A spraying aircraft stands on two legs, and this is the left one: it joins the frame's front and rear sockets and carries two feet. Measured from the ground and the aircraft's centre, the sockets are upright 25.1 mm bores, 167 mm to the left and 250 mm fore and aft. Their ends are 756 mm up in front and 666 mm at the rear, each is 64 mm deep, and an M5 bolt crosses it from side to side, 54 mm below its end. Braces to the other leg clamp on at 254 mm height, 233 mm out and 409 mm fore and aft, each with an M4 bolt through the leg, square to both leg and brace. Two rubber feet, 40 mm across and 105 mm long, lie flat on the ground. A hard landing puts 515 N on each. Stay within 400 mm of the centre line; 2,000 are needed a year, for use among fertiliser and mud.

One tube can run from socket to socket and form both feet on the way, so there is no weld to crack or corrode. I bend it from 6061 tube, 25 mm across with a 2 mm wall, over a mandrel and in the softer T4 temper, and have it aged to T6 afterwards. The bends stretch its outside by 12.5 / 55 = 23%, and T6 breaks at little over 10%. All ten bends have a radius of 55 mm, so one bending tool makes them all.

From each socket the tube drops straight, splays outward to a knee, and then drops to the ground. There it runs level, 20 mm up at its centre, to suit the 40 mm feet. Between the feet it rises to 140 mm, clear of uneven ground.

The weak section is the 4.5 mm hole for the brace bolt. The foot's load acts 135 mm from it in plan: 515 N × 0.135 m = 69 N m. The drilled section has about 580 mm³, which gives about 120 MPa, roughly half of yield.

The part in CadQuery (millimetres):

```python
"""Left hoop."""

import math

import cadquery as cq

CLEAR = {3: 3.4, 4: 4.5, 5: 5.5}
FRONT_Z, REAR_Z = 750, 660
LEG_D, LEG_WALL, LEG_BEND = 25, 2, 55
LEG_X = 167
LEG_Y = 250
LEG_IN = 6
LEG_BOLT_Z = -48
HOOP = [(LEG_X, LEG_Y, 585), (243, 432, 205), (294, 398, 20), (285, 185, 20), (262, 116, 140)]  # shoulder, knee, heel, toe, arch
BRACE_Z = 254


def hoop_corners(side):
    front = [(side * LEG_X, LEG_Y, FRONT_Z + LEG_IN), *[(side * x, y, z) for x, y, z in HOOP]]
    rear = [(side * LEG_X, -LEG_Y, REAR_Z + LEG_IN), *[(side * x, -y, z) for x, y, z in HOOP]]
    return [cq.Vector(*p) for p in front + rear[::-1]]


def bent_path(corners, radius):
    """Straight runs between the corners, with an arc at each bend."""
    edges = []
    start = corners[0]
    for before, corner, after in zip(corners, corners[1:], corners[2:]):
        back, ahead = (before - corner).normalized(), (after - corner).normalized()
        half = back.getAngle(ahead) / 2
        setback = radius / math.tan(half)
        arc_start, arc_end = corner + back * setback, corner + ahead * setback
        arc_mid = corner + (back + ahead).normalized() * (radius / math.sin(half) - radius)
        edges.append(cq.Edge.makeLine(start, arc_start))
        edges.append(cq.Edge.makeThreePointArc(arc_start, arc_mid, arc_end))
        start = arc_end
    edges.append(cq.Edge.makeLine(start, corners[-1]))
    return cq.Wire.assembleEdges(edges)


def tee_place(side, end):
    """x runs along the brace, toward the middle; the leg lies in the plane of x and y."""
    top, knee = (cq.Vector(side * x, end * y, z) for x, y, z in HOOP[:2])
    origin, inward = top + (knee - top) * ((top.z - BRACE_Z) / (top.z - knee.z)), cq.Vector(-side, 0, 0)
    return cq.Plane(origin, xDir=inward, normal=inward.cross(top - knee))


def hoop_holes(side):
    """Through the tube, centred on its axis."""
    tops = [
        cq.Plane((side * LEG_X, end * LEG_Y, z + LEG_BOLT_Z), xDir=(0, 1, 0), normal=(side, 0, 0))
        for end, z in ((1, FRONT_Z), (-1, REAR_Z))
    ]
    return [(tops, CLEAR[5]), ([tee_place(side, end) for end in (1, -1)], CLEAR[4])]


side = -1

corners = hoop_corners(side)
tube = (
    cq.Workplane("XY", origin=corners[0].toTuple())
    .circle(LEG_D / 2)
    .circle(LEG_D / 2 - LEG_WALL)
    .sweep(bent_path(corners, LEG_BEND), transition="transformed")
)
for places, d in hoop_holes(side):
    for place in places:
        tube = tube.cut(cq.Workplane(place).circle(d / 2).extrude(LEG_D / 2 + 1, both=True))

result = tube
```
